- The part carries both front wheels of a wooden display car and lines up the six upright plates of its nose. The wheels need not turn. Between nose and wheels it should suggest wishbones.
- Datum: the part's centre, x across the car.
- Nose plates: x -9 to 9, slid on from both ends, each with a slot 14 mm long fore and aft and 3.1 mm high.
- Wheels: x 38.5 to 47.5 on each side, with holes 5 mm long and 3.1 mm high.
- Collar: two vertical legs, 3 mm long fore and aft, pass through this part on its centreline at x 9.3 to 12.3. At this level their inner edges are recessed to 19.34 mm apart, over 3.25 mm of height, to hold the part.
- Load: up to 12 N upward on a wheel, at x 43.
- Required: 5,000 a year.

Slots 3.1 mm high call for a flat bar, laser cut from 3 mm poplar plywood with the face grain along it.

The bar is 14.1 mm wide across the nose, a 0.1 mm grip in each plate, and curves down to 10 mm at the wheels, so the plates slide on freely from the ends. Square shoulders at x 38.5 stop the wheels. Tenons 5.1 mm wide and 9 mm long fill the wheel holes.

A tapered cut-out on each side gives the wishbone look and lets the collar's leg through. It starts at x 9.7, which leaves a solid middle 19.4 mm wide for the collar to hold. It is 4 mm wide there, for the 3 mm leg, and narrows to 1.2 mm with a round end.

The root of the cut-out is the weakest section, with 10.1 mm of wood. There 12 N x 33.3 mm / 15.15 mm³ = 26 MPa, against an estimated 35 MPa, to be proved by test.

CAD program (FreeCAD, mm):

```python
"""Front axle."""

import math

import FreeCAD as App
import Part
from FreeCAD import Vector

T = 3  # every slot and stack follows this: set it to the measured batch of sheet
SPREAD = 0.1  # the sheets of a batch are sorted to T within this
SLOT = T + SPREAD  # the room for one plate; a stack has it for each of its plates
GRIP = 0.1
LEAD_W, LEAD_L = 0.4, 0.6  # the lead-in on both corners of every tab and tenon
TAB = 5
DISCS = 3
FRONT_SHOULDER = 38.5
AXLE_W, AXLE_BELLY = 10, 14
WISHBONE_ROOT, WISHBONE_TIP, WISHBONE_END = 4, 1.2, 35
NOSE_PLATES = 6
NOSE_W = NOSE_PLATES * T
NOSE_ROOM = NOSE_PLATES * SLOT
BARB = 0.4  # the collar's legs snap this far under the axle's bridge
BRIDGE = NOSE_ROOM + 2 * BARB

ORIGIN = Vector(0, 0, 0)
X, Y = Vector(1, 0, 0), Vector(0, 1, 0)


def plate(edges):
    """A sheet with this outline."""
    return Part.Face(Part.Wire(edges)).extrude(Vector(0, 0, T))


def mirrored(shape, normal):
    """The shape together with its mirror image."""
    return shape.fuse(shape.mirror(ORIGIN, normal))


def tenons(shoulder, length):
    """One at each end of a bar that lies along x."""
    half = (TAB + GRIP) / 2
    tip, ramp, end = half - LEAD_W, shoulder + length - LEAD_L, shoulder + length
    outline = Part.makePolygon([
        Vector(shoulder, -half),
        Vector(ramp, -half),
        Vector(end, -tip),
        Vector(end, tip),
        Vector(ramp, half),
        Vector(shoulder, half),
        Vector(shoulder, -half),
    ])
    return mirrored(plate(outline.Edges), X)


bridge, belly = BRIDGE / 2, (AXLE_BELLY + GRIP) / 2

# Wishbone cut-out; the collar's leg passes through its root
sides = Part.makePolygon([
    Vector(WISHBONE_END, WISHBONE_TIP / 2),
    Vector(bridge, WISHBONE_ROOT / 2),
    Vector(bridge, -WISHBONE_ROOT / 2),
    Vector(WISHBONE_END, -WISHBONE_TIP / 2),
])
tip_arc = Part.Arc(
    Vector(WISHBONE_END, -WISHBONE_TIP / 2),
    Vector(WISHBONE_END + WISHBONE_TIP / 2, 0),
    Vector(WISHBONE_END, WISHBONE_TIP / 2),
).toShape()
wishbones = mirrored(plate(sides.Edges + [tip_arc]), X)

# The arc leaves the flat of the belly tangentially and ends at the shoulder
run, drop = FRONT_SHOULDER - NOSE_W / 2, belly - AXLE_W / 2
radius = (run**2 + drop**2) / (2 * drop)
half_angle = math.atan2(drop, run)
belly_arc = Part.Arc(
    Vector(NOSE_W / 2, belly),
    Vector(NOSE_W / 2 + radius * math.sin(half_angle), belly - radius * (1 - math.cos(half_angle))),
    Vector(FRONT_SHOULDER, AXLE_W / 2),
).toShape()
straights = Part.makePolygon([
    Vector(FRONT_SHOULDER, AXLE_W / 2),
    Vector(FRONT_SHOULDER, 0),
    Vector(0, 0),
    Vector(0, belly),
    Vector(NOSE_W / 2, belly),
])
quarter = plate(straights.Edges + [belly_arc])

axle = mirrored(mirrored(quarter, Y), X)
axle = axle.cut(wishbones).fuse(tenons(FRONT_SHOULDER, DISCS * T)).removeSplitter()

result = axle
Part.show(result)
```
